This plate carries the punches and stripper springs of a 250 kN stamping tool and holds four guide bushings; its back is strapped to a press ram with a 400 x 450 mm face. From the plate's centre, seen with the punch side up, x right, y back, the 57.97 mm bushings sit 35 mm deep, bonded in with retaining compound, at (-138,-115), (138,-115), (138,110) and (-138,115); discs on the posts pump air inside them, and each bushing bears up to 560 N sideways. The tool needs six 34 mm spring pockets 35 deep at x ±78, y -162, -32, 98; H7 pin holes, 20 mm at (±78,-122), (-78,58), (78,53) and 16 mm at (±78,-90), (-78,26), (78,21); 8 H7 dowels at (58,-112), (-58,48); M8 at x ±52, y -162, -77, 13, 98; M12 at (±58,-135), (±58,71), (58,-52), (-58,-12); 300 are needed a year, craned by their sides.

The deepest pockets set the thickness: 35 mm plus a 10 mm floor gives 45 mm. The plate is 360 x 400 mm, inside the ram face, and leaves strips 56 mm deep in front of the front bushings for the strap clamps.

I choose C45 plate, ground on both faces and then milled, bored and tapped. Bushing seats and spring pockets have the same depth and flat floors, and are bored from the punch side with the pin holes, so their positions agree.

The ram would close a plain air hole from behind. Each bushing seat therefore has a 20 mm hole through its floor, and a groove 8 mm wide and 3 mm deep leads from it to the side of the plate.

The M8 and M12 holes are drilled through at core size and tapped 18 and 24 mm deep from the punch side. Two M12 threads in each of the left and right sides take lifting eyes. Outer edges have 2.5 mm chamfers and hole mouths 1 mm.

The part in CadQuery (millimetres):

```python
"""The plate, called the lower shoe as it lies when parked: punch side up, origin at the middle of its back.

In the press it hangs the other way up, from the ram."""

from math import radians, tan
import cadquery as cq

SHOE_W, SHOE_D = 360, 400
LOWER_T = 45
EDGE = 2.5  # chamfer on the twelve outer edges of a shoe
MOUTH = 1  # chamfer on every round hole of a shoe
GUIDE_X, GUIDE_Y = 138, 115
GUIDE_OFFSET = 5  # one guide stands off the rectangle: the wrong way round, the discs on the posts land on the bushings' mouths
GUIDES = [(-GUIDE_X, -GUIDE_Y), (GUIDE_X, -GUIDE_Y), (GUIDE_X, GUIDE_Y - GUIDE_OFFSET), (-GUIDE_X, GUIDE_Y)]
FLOOR = 10  # of the lower shoe, under bushings and stripper springs
VENT_D, VENT_W, VENT_H = 20, 8, 3  # air hole under each bushing, and its groove to the side
EYE_M, EYE_Y = 12, 160  # two threads for lifting eyes in each side
THREADS = {8: (1.25, 6.8, 18, 22), 10: (1.5, 8.5, 27, 32), 12: (1.75, 10.2, 24, 30)}
DRILL_POINT = 140
TOOL_Y = -32
BOTH = (-1, 1)
ROW_X, SPRING_BORE, SPRING_PITCH = 78, 34, 130
SPRING_BORES = [(i * ROW_X, TOOL_Y + j * SPRING_PITCH) for i in BOTH for j in (-1, 0, 1)]
PIN_Y, PIN_OFFSET = {20: 90, 16: 58}, 5  # H7; one of each four is offset to key the stripper
PIN_HOLES = {d: [(i * ROW_X, TOOL_Y + j * y - (PIN_OFFSET if i == j == 1 else 0)) for i in BOTH for j in BOTH]
             for d, y in PIN_Y.items()}
INNER_X, INNER_Y = 52, (45, SPRING_PITCH)
OUTER_X, OUTER_Y, MIDDLE_Y, DOWEL_Y = 58, 103, 20, 80
DOWEL_HOLES = {8: [(i * OUTER_X, TOOL_Y - i * DOWEL_Y) for i in BOTH]}  # H7 for ISO 8734 dowels
SCREW_HOLES = {8: [(i * INNER_X, TOOL_Y + j * y) for i in BOTH for j in BOTH for y in INNER_Y],
               12: [(i * OUTER_X, TOOL_Y + y) for i in BOTH for y in (-OUTER_Y, -i * MIDDLE_Y, OUTER_Y)]}
BUSH_D = 58


def cone_l(r, angle):
    """Length over which a cone of this included angle widens by r a side."""
    return r / tan(radians(angle / 2))


def blind_hole(d, core, depth, drilled, mouth=MOUTH, angle=90):
    """The room of a countersunk blind hole that is tapped or reamed to d, down from z = 0."""
    return (
        cq.Workplane("XZ")
        .polyline([(0, 0), (0, -drilled - cone_l(core / 2, DRILL_POINT)), (core / 2, -drilled), (core / 2, -depth),
                   (d / 2, -depth), (d / 2, -cone_l(mouth, angle)), (d / 2 + mouth, 0)])
        .close()
        .revolve(360, (0, 0, 0), (0, 1, 0))
    )


def tapped_holes(size, plane, places):
    """The room of tapped holes at these places on a plane, down from it."""
    hole = blind_hole(size, *THREADS[size][1:]).val()
    return cq.Workplane(plane).pushPoints(places).eachpoint(lambda loc: hole.moved(loc), True)


def shoe(thickness, holes, seats):
    """A chamfered plate with through holes (size, places), flat-bottomed seats (size, depth, places) and lifting threads."""
    plate = (
        cq.Workplane("XY")
        .box(SHOE_W, SHOE_D, thickness, centered=(True, True, False))
        .edges("|Z").chamfer(EDGE)
        .faces("|Z").edges().chamfer(EDGE)
        .faces(">Z").workplane(origin=(0, 0, 0))
    )
    for d, places in holes:
        plate = plate.pushPoints(places).hole(d)
    for d, depth, places in seats:
        plate = plate.pushPoints(places).hole(d, depth)
    plate = plate.faces("<Z or >Z").edges("%CIRCLE").chamfer(MOUTH)
    for side in BOTH:
        plane = cq.Plane((side * SHOE_W / 2, 0, thickness / 2), (0, 1, 0), (side, 0, 0))
        plate = plate.cut(tapped_holes(EYE_M, plane, [(-EYE_Y, 0), (EYE_Y, 0)]))
    return plate


cores = {THREADS[size][1]: places for size, places in SCREW_HOLES.items()}  # drilled through
holes = [(VENT_D, GUIDES), *PIN_HOLES.items(), *DOWEL_HOLES.items(), *cores.items()]
seats = [(d, LOWER_T - FLOOR, places) for d, places in ((BUSH_D, GUIDES), (SPRING_BORE, SPRING_BORES))]
plate = shoe(LOWER_T, holes, seats)
for size, places in SCREW_HOLES.items():
    plate = plate.cut(tapped_holes(size, cq.Plane((0, 0, LOWER_T)), places))
grooves = (
    cq.Workplane("XY")
    .pushPoints([(x + (SHOE_W / 4 if x > 0 else -SHOE_W / 4), y) for x, y in GUIDES])
    .rect(SHOE_W / 2, VENT_W)
    .extrude(VENT_H)
)

result = plate.cut(grooves)
```
